The tool of a take-out robot hinges on one short axle, which turns with it through 90°. Design that axle.

From the hinge's middle, along the axis:
- a pinion with a 17 mm bore fills ±17 mm; an M6 set screw in its middle must stop it turning on the axle;
- 2 mm support rings follow on each side;
- 6003 bearings (17 mm bore, 10 mm wide) run from 19 to 29 mm on each side. Their inner rings measure 22.8 mm outside, and nothing that turns may touch the outer rings.

The axle slides in from one side after all of these are in place, and must hold them together along its length. The wrist's sides are at ±31.5 mm; one side must stay flush, and the other may have a small projection.

Tooth force and load add up to 4.3 kN across the axle, about half at each bearing. We need 40 a year, and they must come out again for service.

A plain pin with a head at one end and a circlip at the other goes in from one side and comes out again. It is turned from 42CrMo4 bar as sold, and blackened.

The shank is 16.98 mm in diameter, so it slides into the 17 mm bores. If the pinion lends no stiffness, bending at the middle is 2,150 N × (24 − 8.5) mm = 33 N m, or about 70 MPa.

The head is 22 mm wide, so it bears on the inner ring and misses the outer one. It is 2.5 mm thick and ends flush with the wrist. At the other end, a groove 1.1 mm wide and 16.2 mm in diameter starts exactly at the bearing's face, 29 mm from the middle. The pin ends at 32.5 mm, 1 mm outside the wrist.

A milled flat, 10 mm long and about 0.5 mm deep, gives the set screw a seat, and keeps its burr from jamming the pin on removal.

The model, in FreeCAD:

```python
"""Flip axle."""

import FreeCAD as App
import Part
from FreeCAD import Vector

LEAD_IN = 0.5  # chamfer on the shank's free end and the head's outer edge
BEARING_6003 = (17, 35, 10, 22.8)
AXLE_PLAY = 0.02
FORK = (35, 40, 46, 8.5)
FORK_SHOULDER = (29, 1.5)
AXLE_HEAD, AXLE_FLAT, CIRCLIP = (22, 2.5), (10, 0.5), (16.2, 1, 1.1)  # DIN 471: groove, ring, groove's width


def turned(corners):
    """Revolves an outline (radius, z) about z."""
    points = [Vector(x, 0, z) for x, z in corners]
    face = Part.Face(Part.makePolygon(points + points[:1]))
    return face.revolve(Vector(0, 0, 0), Vector(0, 0, 1), 360)


FLIP_BEARING_X = FORK[0] / 2 + FORK_SHOULDER[1]
FLIP_BEARING_OUT = FLIP_BEARING_X + BEARING_6003[2]
AXLE_END = FLIP_BEARING_OUT + 3.5

r, head, groove, top = (BEARING_6003[0] - AXLE_PLAY) / 2, AXLE_HEAD[0] / 2, CIRCLIP[0] / 2, FLIP_BEARING_OUT + AXLE_HEAD[1]
axle = turned([(0, -AXLE_END), (r - LEAD_IN, -AXLE_END), (r, LEAD_IN - AXLE_END), (r, -FLIP_BEARING_OUT - CIRCLIP[2]), (groove, -FLIP_BEARING_OUT - CIRCLIP[2]), (groove, -FLIP_BEARING_OUT),
               (r, -FLIP_BEARING_OUT), (r, FLIP_BEARING_OUT), (head, FLIP_BEARING_OUT), (head, top - LEAD_IN), (head - LEAD_IN, top), (0, top)])
flat = Part.makeBox(2 * r, r, AXLE_FLAT[0], Vector(-r, AXLE_FLAT[1] - BEARING_6003[0] / 2 - r, -AXLE_FLAT[0] / 2))  # for the set screw
axle = axle.cut(flat)

result = axle
Part.show(result)
```
